When a climbing robot is off its tube, something has to stop each sprung arm from swinging too far out. This piece does it, as a stop on the end of the arm's guide rod.

- Rod: hardened stainless, 6 mm, with an M6 × 1 thread over its last 10 mm. About 6 mm of that lies beyond the stop position.
- It lands on the flat brass face of a spring holder, 22 mm across with an 8 mm hole round the rod.
- Load: both springs of the arm, 184 N in all.
- A hand lever works beside it; its near side is 16 mm from the rod's axis.
- The position is set once, on the bench, and must not drift with vibration.
- Number needed: 24 a year.

A standard M6 nut is 10 mm across its flats, which would leave a rim only 1 mm wide round the 8 mm hole. A round nut of 13 mm lands on a ring from 8 to 12 mm inside its chamfer: 184 N over 63 mm² is 3 MPa, so neither face gets marked. It also keeps well clear of the lever.

The nut is 6 mm thick, which uses the thread that the rod offers. An M3 set screw through the side locks it at any angle; a second nut would need length that isn't there.

Brass runs on the hardened rod without seizing. The nut is turned, tapped and parted off the bar, then faced and cross-tapped. Both ends are chamfered 0.5 mm, so it can go on either way round.

CAD program (CadQuery, mm):

```python
"""Adjuster nut. Keeps the spring loaded off the tube. It is set once, on the bench."""

import cadquery as cq

STEM_D = 6
NUT_D = 13
NUT_T = 6

nut = (
    cq.Workplane("XY")
    .circle(NUT_D / 2)
    .extrude(NUT_T)
    .edges("%CIRCLE")
    .chamfer(0.5)
    .faces(">Z")
    .workplane()
    .hole(STEM_D)
)

# a set screw locks it
set_screw = cq.Workplane("YZ", origin=(0, 0, NUT_T / 2)).circle(3 / 2).extrude(NUT_D / 2)

result = nut.cut(set_screw)
```
